This is the swinging arm and gearbox of a floor robot's right drive wheel. Datum: pivot axis, at the plane of the motor's face; x toward the axle, y down, z outboard.

- Motor 24.4 x 31 on the pivot, inboard of z 0; two M2 screws at y ±8.5.
- The arm turns 29 degrees in two fixed saddles, bores 29.1 at z -8.5 and 28.5 at z -34.5.
- Gears on 2 mm pins at x 16.5 and 36.8, tip radii 13.6 and 16.6. Axle at x 60, gear radius 19, in a 13 x 7 bush inside the wheel; the hub leaves 18.4 mm round it.
- A flat cover closes the box at z 11.8.
- A spring hooks on at x -5.7, y -37.3, z 7.5 and pulls along the arm, toward the axle, with up to 13.5 N.
- A stop meets the arm 21.6 above the axle. At full drop the spring's horn meets a second stop, 34 from the pivot on the side toward the axle, and presses a switch there.

The wheel carries 20 N and up to 0.9 N·m. House dust, hair. 200,000 a year.

One moulding can be arm, bearing and gearbox, which keeps the gear centres in a single tool. I use injection moulded PC-ABS.

The box is a taut outline, radius 14.5 at the pivot and 21.6 at the axle, where it meets the stop. Walls of 1.6 mm clear the 19 mm axle gear by 1 mm.

The motor sits in a barrel 38.5 mm long whose outside is the journal for both saddles. Its bore tapers from 25.4 to 24.6, so the core pulls out and the motor is guided at its face.

The gear pins are pressed 3.4 mm deep into bosses. The bush stands in a 17 mm boss that fits inside the hub.

A horn 3.5 mm thick carries a 4 mm peg for the spring. Peg stress is 13.5 x 4 / 6.3 = 8.6 MPa, low enough to hold for years.

Two 2 mm pegs find the cover before its three screws go in.

The part in FreeCAD (millimetres):

```python
"""Right wheel case."""

import math
import FreeCAD as App
import Part
from FreeCAD import Vector

DRAFT = 0.6
BIG, SMALL = 2.9, 2.2  # thread-forming screws
PILOT = {BIG: 2.3, SMALL: 1.75}
BOSS = {BIG: 6.2, SMALL: 4.8}
WHEEL_R = 35
ARM = 60
PIVOT_Z = 29
DROP = 29
CASE_T = 1.6
CASE_DEEP = 11.8
CASE_R = (14.5, 21.6)
BARREL_L = 38.5
WHEEL_STAGES = [(0.6, 11, 44), (0.7, 12, 46), (0.8, 12, 46)]  # module, pinion, wheel: 58.8 to 1
WHEEL_CASE_SCREWS = [(-10.9, 0), (46, 17.8), (46, -17.8)]
WHEEL_CASE_PEGS = [(24, 15.2), (-6, -10.3)]
PEG_D = 2
LEAD_IN = 0.4
HORN = 37.7
PIN_PRESS = 1.98
PIN_SEAT = 3.4
GATE_GROOVE = (4, 9, 0.5)
WHEEL_MOTOR = (24.4, 31, 2, 6.8, 2, 17)


def sin(a):
    return math.sin(math.radians(a))


def cos(a):
    return math.cos(math.radians(a))


def tan(a):
    return math.tan(math.radians(a))


def polar(r, a, x=0, y=0):
    return x + r * cos(a), y + r * sin(a)


def centres(stage):
    return stage[0] * (stage[1] + stage[2]) / 2


ARM_RISE = math.degrees(math.asin((WHEEL_R - PIVOT_Z) / ARM))
HORN_ANGLE = 90 - ARM_RISE + DROP / 2
WHEEL_PINS = [centres(WHEEL_STAGES[0]), centres(WHEEL_STAGES[0]) + centres(WHEEL_STAGES[1])]


def hull(circles, z):
    """The outline drawn taut round circles (x, y, r), given counter-clockwise."""
    ways = [math.degrees(math.atan2(b[1] - a[1], b[0] - a[0]) - math.acos((a[2] - b[2]) / math.dist(a[:2], b[:2])))
            for a, b in zip(circles, circles[1:] + circles[:1])]
    arcs = []
    for (x, y, r), into, out in zip(circles, ways[-1:] + ways[:-1], ways):
        middle = into + (out - into) % 360 / 2
        arcs.append([Vector(*polar(r, a, x, y), z) for a in (into, middle, out)])
    edges = []
    for arc, following in zip(arcs, arcs[1:] + arcs[:1]):
        edges.append(Part.Arc(*arc).toShape())
        edges.append(Part.makeLine(arc[2], following[0]))
    return Part.Wire(edges)


def prism(circles, z0, z1):
    """The hull of the circles lies at z0 and narrows toward z1 by the draft."""
    inset = abs(z1 - z0) * tan(DRAFT)
    narrowed = [(x, y, r - inset) for x, y, r in circles]
    return Part.makeLoft([hull(circles, z0), hull(narrowed, z1)], True, True)


def cylinder(at, d, z0, z1):
    return Part.makeCylinder(d / 2, abs(z1 - z0), Vector(at[0], at[1], min(z0, z1)))


def cone(at, d0, d1, z0, z1):
    """A cone of d0 at z0 and d1 at z1."""
    return Part.makeCone(d0 / 2, d1 / 2, abs(z1 - z0), Vector(at[0], at[1], z0), Vector(0, 0, math.copysign(1, z1 - z0)))


def drafted(at, d, z0, z1):
    """A round of d at z0 that narrows toward z1 by the draft."""
    return cone(at, d, d - 2 * abs(z1 - z0) * tan(DRAFT), z0, z1)


def bore(at, d, mouth, floor, lead=LEAD_IN):
    """A straight hole with a lead-in at its mouth."""
    throat = mouth + math.copysign(lead, floor - mouth)
    return cone(at, d + 2 * lead, d, mouth, throat).fuse(cylinder(at, d, throat, floor))


def gate_groove(at, face, way):
    """A groove round a gear's thrust face, in which the stub of its gate runs free."""
    inner, outer, deep = GATE_GROOVE
    return cylinder(at, outer, face, face + way * deep).cut(cylinder(at, inner, face, face + way * deep))


def lead_in(at, d, mouth, way, lead=LEAD_IN):
    """Chamfers the mouth of a hole of d that runs along way."""
    return cone(at, d + 2 * lead, d - 0.4, mouth, mouth + way * (lead + 0.2))


def spigot(at, d, root, tip, lead=LEAD_IN):
    """A round pin with a lead-in at its tip."""
    shoulder = tip - math.copysign(lead, tip - root)
    return cylinder(at, d, root, shoulder).fuse(cone(at, d, d - 2 * lead, shoulder, tip))


def case_outline(grow=0):
    return [(0, 0, CASE_R[0] + grow), (ARM, 0, CASE_R[1] + grow)]


hand = -1

peg = polar(HORN, hand * HORN_ANGLE)

case = prism(case_outline(), 0, CASE_DEEP)
horn = prism([(*polar(12, hand * HORN_ANGLE), 8), (*peg, 3.5)], 0, 3.5)  # the spring's horn
case = case.fuse(horn).fuse(drafted(peg, 4, 3.5, 12))
case = case.cut(prism(case_outline(-CASE_T), CASE_DEEP, CASE_T))

# Screw bosses
boss_root = BOSS[SMALL] + 2 * (CASE_DEEP - CASE_T) * tan(DRAFT)
pads = [drafted(at, boss_root, CASE_T, CASE_DEEP) for at in WHEEL_CASE_SCREWS]
pockets = [cylinder(at, PILOT[SMALL], CASE_DEEP, CASE_DEEP - 6.5) for at in WHEEL_CASE_SCREWS]

pads += [drafted(at, 3.8, CASE_T, CASE_DEEP) for at in WHEEL_CASE_PEGS]
pads += [spigot(at, PEG_D, CASE_DEEP, CASE_DEEP + 3.2) for at in WHEEL_CASE_PEGS]  # they find the cover before the pins and the axle do

# The motor's barrel is the arm's journal; the axle's bush stands inside the wheel
pads.append(drafted((0, 0), 2 * CASE_R[0] - 0.04, 0, -BARREL_L))
pockets.append(drafted((0, 0), WHEEL_MOTOR[0] + 1, -BARREL_L, 0))
pads.append(drafted((ARM, 0), 17, 0, -8))
pockets.append(drafted((ARM, 0), 13.1, -8, 0))
pockets.append(lead_in((ARM, 0), 13.1, -8, 1))
pockets.append(bore((ARM, 0), 10.6, CASE_T, 0))
pads += [cylinder((x, 0), 5, 0, CASE_T - PIN_SEAT - 1.2) for x in WHEEL_PINS]
pockets += [bore((x, 0), PIN_PRESS, CASE_T, CASE_T - PIN_SEAT) for x in WHEEL_PINS]
pockets.append(gate_groove((WHEEL_PINS[1], 0), CASE_T, -1))

# The holes for the motor's bearing boss and its two screws
pockets.append(cylinder((0, 0), 6.2, CASE_T, 0))
pockets += [cylinder(polar(s * WHEEL_MOTOR[5] / 2, 90), WHEEL_MOTOR[4] + 0.2, CASE_T, 0) for s in (1, -1)]

for pad in pads:
    case = case.fuse(pad)
case = case.removeSplitter()
for pocket in pockets:
    case = case.cut(pocket)

result = case.removeSplitter()
Part.show(result)
```
